- Near half (y below 0) of the guard behind a radiator fan and its belts. A second half meets it at y = 0.
- Datum: fan axis, z up; x = 0 on the shroud's rear face.
- Inside: fan 1,070 mm in diameter, adjustable 20 mm up and down; hub to x = 248; crank damper to x = 253.
- Shroud: screws at y = -582, z = -500, 0 and 500, and at y = -195, z = 595.
- Tray wall below: rear face at x = 266, top at z = -530; M6 threads at y = -195 and -520, z = -542.
- Joining strap: M6 at y = -25, z = 220 and 540.
- Passing through, all rocking 8 mm: 60 mm spindle on the axis, which also follows the fan's adjustment; 140 mm crank nose at z = -630; four M12 bolt heads, 100 x 80 mm apart, centred at z = -135. These hold the spindle's foot, a plate outside the guard: its front is at x = 276, and at mid-adjustment it spans z = -218 to 115, 144 mm wide at the bolts. It follows the fan's adjustment; the bolts don't.
- Air: 0.48 m2 free, through mesh that is 78% open. Its panels, 2 mm thick, are welded inside the guard and lap the windows by 10 mm.
- 150 a year.

This half must clear a moving fan, let its air through and come off by hand tools. It is a tray of 2 mm DC01, laser cut and folded, which needs no tooling of its own.

The back stands 268 mm behind the shroud, so its inner face clears the damper by 13 mm. The side is at 562 mm and the top at 575 mm. With the fan raised 20 mm, 16 mm remains between its blades and the top's mesh, and 8 mm when it rocks with its spindle. Both folded walls end in 34 mm lips for the shroud's screws. The lower edge laps the tray by 60 mm.

Two windows of 403 x 507 mm in the back, and three of 208 x 507 mm in side and top, give 0.725 m2. Behind mesh that leaves 0.57 m2.

The spindle's slot is 76 x 116 mm: 8 mm of play all round, plus the 20 mm adjustment each way. The openings for crank nose and bolt heads keep the same 8 mm.

The part in OpenSCAD (millimetres):

```openscad
// Fan guard. It is screwed to the shroud at its side and top, and bolted to the tray and, by a strap, to the other half.
// Here x = 0 is the rear face of the guard's back, 268 mm behind the shroud's rear face.

$fn = 96;
eps = 0.01;

T = 2;  // sheet
SCREW_CLEAR = 7;
CRANK_Z = 610;
JOURNAL_D = 140;
SPINDLE_HOLES = [100, 80];
SPINDLE_DROP = 135;
SPINDLE_TRAVEL = 20;
CORE_ZS = [650, 1870];
FAN_Z = 1240;
SHROUD_X = 504;
GUARD_X = 772;
GUARD_Y = 562;
GUARD_ZS = [CORE_ZS[0], 1815];
GUARD_LIP = 34;
MESH_W = 403;
SIDE_MESH_W = 208;
MESH_H = 507;
GUARD_STRAP = [80, 360, 3];
GUARD_STRAP_Z = 1620;
GUARD_PLAY = 8;
GUARD_LAP = 60;
GUARD_BOLT_YS = [195, 520];

deep = GUARD_X - SHROUD_X;
low = GUARD_ZS[0] - FAN_Z;
high = GUARD_ZS[1] - FAN_Z;
inner_y = 1;            // the guard stops short of the middle
bend_radius = T;        // inside the folds
zone = bend_radius + T + 1;  // relief at the folded corner

function spaced(pitch, count, middle = 0) =
    [for (k = [0 : count - 1]) middle + pitch * (k - (count - 1) / 2)];

function arc(centre, r, from, to, steps = 24) =
    [for (k = [0 : steps])
        let (a = from + (to - from) * k / steps)
        centre + r * [cos(a), sin(a)]];

MESH_ZS = spaced(MESH_H + 26, 2, (GUARD_ZS[0] + GUARD_ZS[1] + GUARD_LAP - 16) / 2 - FAN_Z);

module centred(wide, tall, r) {
    hull()
        for (u = [-1, 1], v = [-1, 1])
            translate([u * (wide / 2 - r), v * (tall / 2 - r)])
                circle(r);
}

// The section of a folded edge: x points outward from the edge, y up from the sheet.
module folded(tall, lip) {
    r = bend_radius;
    foot = [-r - T, r + T];
    head = [r, tall - T - r];
    polygon(concat(
        [[-zone - 1, 0]],
        arc(foot, r + T, -90, 0),
        arc(head, r, 180, 90),
        [[lip, tall - T], [lip, tall]],
        arc(head, r + T, 90, 180),
        arc(foot, r, 0, -90),
        [[-zone - 1, T]]
    ));
}

module sheet() {
    // back
    translate([-T, -GUARD_Y + zone, low])
        cube([T, GUARD_Y - zone - inner_y, high - zone - low]);
    // side
    translate([0, -GUARD_Y, low])
        linear_extrude(high - zone - low)
            mirror([1, 1, 0])
                folded(deep, GUARD_LIP);
    // top
    translate([0, -inner_y, high])
        rotate([90, 0, 0])
            linear_extrude(GUARD_Y - zone - inner_y)
                rotate(90)
                    folded(deep, GUARD_LIP);
}

// Cuts a sketch, drawn in (y, z), through the back.
module cut_back() {
    translate([-T - eps, 0, 0])
        rotate([90, 0, 90])
            linear_extrude(T + 2 * eps)
                children();
}

// A drill along x; the place is under the fastener's head.
module hole(place) {
    translate(place - [T + eps, 0, 0])
        rotate([0, 90, 0])
            cylinder(d = SCREW_CLEAR, h = T + 2 * eps);
}

module windows() {
    for (z = MESH_ZS) {
        cut_back()
            translate([-(GUARD_Y - 30 - MESH_W / 2), z])
                centred(MESH_W, MESH_H, 4);
        translate([-deep / 2, -(GUARD_Y - 2 * T), z])
            rotate([90, 0, 0])
                linear_extrude(3 * T)
                    centred(SIDE_MESH_W, MESH_H, 4);
    }
    translate([-deep / 2, -GUARD_Y / 2, high - 2 * T])
        linear_extrude(3 * T)
            centred(SIDE_MESH_W, MESH_H, 4);
}

module fastener_holes() {
    // screws to the shroud
    for (z = spaced(500, 3))
        hole([T - deep, -(GUARD_Y + 20), z]);
    hole([T - deep, -GUARD_BOLT_YS[0], high + 20]);
    // bolts to the tray
    for (y = GUARD_BOLT_YS)
        hole([0, -y, low + GUARD_LAP - 12]);
    // bolts of the strap
    for (z = spaced(GUARD_STRAP[1] - 40, 2, GUARD_STRAP_Z - FAN_Z))
        hole([0, -(GUARD_STRAP[0] - 30) / 2, z]);
}

module guard() {
    difference() {
        sheet();
        cut_back()
            centred(76, 76 + 2 * SPINDLE_TRAVEL, 38);
        cut_back()
            translate([0, CRANK_Z - FAN_Z])
                circle(d = JOURNAL_D + 2 * GUARD_PLAY);
        // the spindle's foot shuts it, and rocks with the engine
        cut_back()
            translate([0, -SPINDLE_DROP])
                centred(SPINDLE_HOLES[0] + 40, SPINDLE_HOLES[1] + 40, 20);
        windows();
        fastener_holes();
    }
}

guard();
```
